This part joins a servo motor to the elbow reducer of a robot arm and closes the reducer's grease space.

Datum: the reducer's input face, on its axis; the motor is on the minus side.
- Reducer: pilot 104 mm, 4 mm high; an O-ring in its face, 109 to 115 mm across. Sixteen M5 screws on a 123 mm circle, first at 11.25°, clamp through this part at about 6 kN each. Two M4 threads at 0° and 180° on that circle hold it beforehand. A 5 mm dowel at (0, −61.5) stands 16 mm proud and must not locate this part.
- Motor: face at −22, pilot 70 mm and 3 mm high, four M6 on 90 mm at 45°, body 80 mm square. Its 32 mm gear hub passes through. Peak torque 5.7 N·m.
- Old grease must leave on the motor side by an M8 × 1 plug with a 12 mm head.
- The arm's pocket round it is 140 mm wide.

400 a year, dry hall.

Motor and reducer must share an axis, so both pilots and the rim are turned in one chucking, from 6061-T6 tube. The holes follow.

The plate is 16 mm thick and 138 mm across, 1 mm clear of the pocket. Under each M5 head the pressure is 6000 N / 33 mm² = 180 MPa. A 110 mm boss carries the motor's face out to 22 mm and leaves the screw heads free.

Grease decides the rest. The M6 threads are blind: 11.5 mm of thread plus the drill's run-out leaves about 1.6 mm of metal before the reducer's recess. A small groove at the mouth of the motor's bore takes an O-ring. The recess for the 4 mm pilot is 5 mm deep, and old grease reaches the outlet through that 1 mm gap. The outlet lies 47.5 mm off the axis, where the plug's head clears the motor by 1.5 mm and stays on the boss.

The dowel's hole is 5.5 mm, and the two M4 heads are sunk.

The part in OpenSCAD (millimetres):

```openscad
// Elbow flange. The grease outlet stands on its motor side (-z), beside the motor.

$fn = 96;
EPS = 0.01;

FIT = 0.03;
LEAD_IN = 0.5;
PITCH_M6 = 1;
CLEAR_M4 = 4.5;
CLEAR_M5 = 5.5;

// The reducer: origin in the middle of its input face, +z toward its output.
REDUCER_PILOT_D = 104;
REDUCER_BOLT_CIRCLE = 123;
REDUCER_PILOT = 4;

FLANGE_T = 16;
FLANGE_BOSS_D = 110;
MOTOR_SEAT = 22;
MOTOR_THREAD = 11.5;  // the motor's threads are blind, so that no grease passes
ELBOW_FLANGE_D = 138;
M4_COUNTERBORE = [8, 4.5];  // diameter, depth
OUTLET_THREAD = 8;
OUTLET_PITCH = 1;
PORT_THREAD = 10;
ELBOW_OUTLET = [0, 47.5];
MOTOR_SEAL_GROOVE = [2.1, 1.15];  // width, depth

// The motor's frame
FRAME_PILOT_D = 70;
FRAME_BOLT = 6;
FRAME_BOLT_CIRCLE = 90;

function polar(radius, angle) = radius * [cos(angle), sin(angle)];

function circle_of(diameter, count, start = 0) =
    [for (k = [0 : count - 1]) polar(diameter / 2, start + 360 * k / count)];

// A flat-bottomed hole, down from the origin.
module bore(d, depth) {
    translate([0, 0, -depth])
        cylinder(d = d, h = depth + EPS);
}

// A blind thread, down from the origin; its drill goes three pitches deeper.
module tapped_hole(d, pitch, depth) {
    core = (d - pitch) / 2;
    floor_z = -depth - 3 * pitch;
    rotate_extrude()
        polygon([
            [0, floor_z - core * tan(20)],
            [core, floor_z],
            [core, -depth],
            [d / 2, -depth],
            [d / 2, EPS],
            [0, EPS]
        ]);
}

module flange_profile(rim_d) {
    step = -REDUCER_PILOT - 1;
    pilot = FRAME_PILOT_D / 2;
    groove_r = pilot + MOTOR_SEAL_GROOVE[0];
    groove_z = MOTOR_SEAL_GROOVE[1] - MOTOR_SEAT;
    groove_edge = 0.3;
    boss = FLANGE_BOSS_D / 2;
    rim = (rim_d - FIT) / 2;
    seat = REDUCER_PILOT_D / 2;
    polygon([
        // outside, upward
        [boss - LEAD_IN, -MOTOR_SEAT],
        [boss, -MOTOR_SEAT + LEAD_IN],
        [boss, -FLANGE_T],
        [rim - LEAD_IN, -FLANGE_T],
        [rim, -FLANGE_T + LEAD_IN],
        [rim, -LEAD_IN],
        [rim - LEAD_IN, 0],
        // inside, downward
        [seat + LEAD_IN, 0],
        [seat, -LEAD_IN],
        [seat, step],
        [pilot, step],
        [pilot, groove_z + groove_edge],
        [pilot + groove_edge, groove_z],
        [groove_r, groove_z],
        [groove_r, -MOTOR_SEAT]
    ]);
}

module from_below(spots, z) {
    for (p = spots)
        translate([p[0], p[1], z])
            rotate([180, 0, 0])
                children();
}

// Two screws of its own keep it on the reducer.
module motor_flange(rim_d) {
    difference() {
        rotate_extrude($fn = 360)
            flange_profile(rim_d);

        // reducer bolts
        for (p = circle_of(REDUCER_BOLT_CIRCLE, 16, 11.25))
            translate(p)
                bore(CLEAR_M5, FLANGE_T + EPS);

        // dowel
        translate([0, -REDUCER_BOLT_CIRCLE / 2])
            bore(CLEAR_M5, FLANGE_T + EPS);

        // flange screws
        from_below(circle_of(REDUCER_BOLT_CIRCLE, 2), -FLANGE_T) {
            bore(CLEAR_M4, FLANGE_T + EPS);
            bore(M4_COUNTERBORE[0], M4_COUNTERBORE[1]);
        }

        // motor bolts
        from_below(circle_of(FRAME_BOLT_CIRCLE, 4, 45), -MOTOR_SEAT)
            tapped_hole(FRAME_BOLT, PITCH_M6, MOTOR_THREAD);
    }
}

difference() {
    motor_flange(ELBOW_FLANGE_D);

    // grease outlet
    from_below([ELBOW_OUTLET], -MOTOR_SEAT) {
        bore(OUTLET_THREAD, PORT_THREAD);
        bore(OUTLET_THREAD - OUTLET_PITCH, MOTOR_SEAT);
    }
}
```
